- Heavy coils sit on circuit boards that have no screws beneath the coils. This part carries the boards beneath the coils. 960 a year, for two kinds of case.
- Datum: the insulating film on the case's floor. The boards' undersides are 12 mm above it.
- In one case the boards reach from 208 mm left of the middle to 137 mm right. In the other a single board reaches 200 each way, its coils from 192 left to 81 right. The case's left wall is at 212.5.
- Soldered coil leads stand 1.5 mm out of the boards' undersides. They leave at least 12 mm free on each side of the part's centre line.
- Load: up to four coils of about 1 kg each.
- The undersides carry up to 400 V. Air from 0 to 40 °C at the inlet, warmer inside.

The part touches live boards, so it must insulate and must not soften in warm air. GPO-3 laminate does both and is sold as strip, which only needs sawing.

The height of 12 is given by the gap. I make the depth 12 as well: a square strip cannot be laid the wrong way up, and it stays 6 mm inside the free band on either side.

It is 345.5 long, from 208.5 left to 137 right, so one piece passes under all coil boards of the first case and spans the coils of the second, 4 mm clear of the left wall. Four kilograms are 40 N on 345 x 12 mm, about 0.01 MPa, so strength decides nothing.

It has no holes. The boards' own screws hold them down, and the strip is glued to the film.

CAD program (CadQuery, mm):

```python
"""Coil rest. Carries the boards under their chokes and the transformer."""

import cadquery as cq

CASE_T = 1.5
CASE_W = 428
CASE_IN = CASE_W - 2 * CASE_T
BEARER_L = CASE_IN - 8
BEARER_H = 12
CHANNEL_W = 84
CHANNEL_XS = tuple(-166 + 87 * k for k in range(4))
REST_XS = (-BEARER_L / 2, CHANNEL_XS[-1] + CHANNEL_W / 2)

rest = cq.Workplane("XY", origin=(REST_XS[0], 0, 0)).box(
    REST_XS[1] - REST_XS[0], BEARER_H, BEARER_H, centered=(False, True, False)
)

result = rest
```
